Under a microscope's stage, this bracket holds the condenser and racks it up and down. Origin: optical axis, at the plane on which the condenser rests; x right, y rearward, z up.

- Condenser foot: round dovetail, 46 mm across, 9 mm deep. It slides out forwards and needs about 1 mm of centring each way.
- Centring: two M4 x 0.5 screws, 55 degrees either side of front, against a 22 N plunger from the rear (4 mm wide; 28 mm long with spring and M5 screw). All at z = −4.5.
- Key pin: 4 mm, upright at (11, 31).
- Fixed vertical dovetail way: 16 mm wide at y = 64, 22.9 mm at y = 58. Play must be adjustable.
- Stops: a pin with its top at z = −40, a shelf at z = 23. Stroke 20 mm down, 1 mm up.
- Rack at x = −20 to −24. Its 11 mm pinion turns about y = 60, z = −8, with a 7.97 mm journal beyond x = −25.
- 400 a year.

The condenser leaves forwards, so its seat is a horseshoe: 49 mm wide inside, with a 47 mm mouth for the 46 mm foot. That leaves 1.5 mm all round for centring. The plunger loads each centring screw with 22 / (2 × sin 35°) = 19 N. Once the condenser is out, the spring would push a plain 4 mm pin out of a 4.2 mm bore that ran open into the seat. So that bore ends at y = 26, 1.5 mm short of the seat, and only a 3.1 mm hole goes on. The plunger's designer is asked to turn its front 6 mm down to 3 mm, so that its shoulder catches on this lip. This carrier needs that plunger: a plain pin would stop at the lip, about 4 mm short of the condenser's foot, and leave it loose. With the condenser centred, the shoulder stands about 1.5 mm behind the lip, which leaves the plunger free to follow the 1 mm of centring. A 2.5 mm floor with a 34 mm light opening runs under the mouth and ties the two arms together.

Horseshoe, guide and a hooked arm in one piece would waste much metal if milled from solid. It is investment cast in A356, then machined at the seat, dovetail and holes.

The guide block is 42 mm tall, from z = −20 to 22, so its own ends meet the two stops. Its groove is 0.1 mm wider than the way on each side, and two M3 set screws 35 mm apart take up that play.

The arm hooks round the pinion and past the rack to a reamed bearing 15 mm long. A window 13 mm high across the guide lets the 11 mm pinion in from the right.

The part in OpenSCAD (millimetres):

```openscad
// Condenser carrier. Its seat is open to the front: the condenser slides out once the centring screws are backed off.

$fn = 96;
eps = 0.01;

DOVETAIL = tan(30);
FOCUS_Y = 60;
CONDENSER_SEAT = 156;
CONDENSER_PINION_Z = 148;
CONDENSER_DOWN = 20;  // racked down, it passes out under the stage
CONDENSER_UP = 1;
CENTRING_ANGLES = [-35, -145];
KEY_PIN = [11, 31];  // its top keys the condenser; with the stage lowered too, its foot lands on the microscope's base 1.5 before the carrier could meet the polariser there
WAY_Y = 64;
WAY_STOP = 114;
CARRIER_PLAY = 0.1;
PLAY_SCREWS = [[60.5, -17], [60.5, 18]];  // set screws take up the dovetail's play
MOUNT_SCREW = -4.5;


module disc(d) {
    circle(d = d, $fn = 192);
}

module block(x0, x1, y0, y1, z0, z1) {
    translate([x0, y0, z0]) cube([x1 - x0, y1 - y0, z1 - z0]);
}

// Holes go down from the origin.
module hole(d, depth) {
    translate([0, 0, -depth]) cylinder(d = d, h = depth + eps);
}

// A tap's pilot goes three pitches further.
module tapped(d, depth, pitch) {
    hole(d, depth);
    hole(d - pitch, depth + 3 * pitch);
}

function half(depth, play) = 8 + play + depth * DOVETAIL;

module way_section(play = 0) {
    depth = 6 + 5 * play;
    polygon([
        [half(0, play), WAY_Y],
        [half(depth, play), WAY_Y - depth],
        [-half(depth, play), WAY_Y - depth],
        [-half(0, play), WAY_Y]
    ]);
}

module pinion_arm() {
    hull() {
        translate([-36, 48]) circle(4);
        translate([-38, 66]) circle(2);
        translate([-27, 66]) circle(2);
        translate([-26, 44]) square(1);
    }
    translate([-26, 44]) square([26, 8]);
    // inner corner
    difference() {
        translate([-25 - eps, 52 - eps]) square(2 + eps);
        translate([-23, 54]) circle(2);
    }
}

module body() {
    translate([0, 0, -12]) linear_extrude(12) {
        disc(66);
        translate([-18, 0]) square([36, 50]);
        for (a = CENTRING_ANGLES)
            rotate(a) hull() {
                translate([26, 0]) circle(d = 12);
                translate([34, 0]) circle(d = 12);
            }
    }
    translate([0, 0, -15]) linear_extrude(15) pinion_arm();
    block(-18, 18, 46, WAY_Y - 0.3, WAY_STOP + 2 + CONDENSER_DOWN - CONDENSER_SEAT, 23 - CONDENSER_UP);
}

difference() {
    body();

    translate([0, 0, -9.5]) linear_extrude(9.5 + eps) {
        disc(49);
        translate([-23.5, -45]) square([47, 45]);
    }
    translate([0, 0, -15]) linear_extrude(15 + eps) disc(34);
    translate([0, 0, -25]) linear_extrude(50) way_section(CARRIER_PLAY);
    block(-19, 19, FOCUS_Y - 6, WAY_Y, -14, -1);  // the pinion's way in

    translate([-40, FOCUS_Y, CONDENSER_PINION_Z - CONDENSER_SEAT])
        rotate([0, -90, 0]) hole(8, 15 + eps);
    for (a = CENTRING_ANGLES)
        rotate(a) translate([40, 0, MOUNT_SCREW]) rotate([0, 90, 0]) tapped(4, 13, 0.5);
    translate(KEY_PIN) hole(3.97, 12 + eps);
    for (s = PLAY_SCREWS)
        translate([18, s[0], s[1]]) rotate([0, 90, 0]) tapped(3, 9, 0.5);

    translate([0, FOCUS_Y - 6, MOUNT_SCREW]) rotate([-90, 0, 0]) hole(5.5, 4);
    translate([0, FOCUS_Y - 10, MOUNT_SCREW]) rotate([-90, 0, 0]) {
        hole(4.2, 24);
        hole(3.1, 26);  // leaves a lip that keeps the shouldered plunger in
        tapped(5, 9.5, 0.8);
    }
}
```
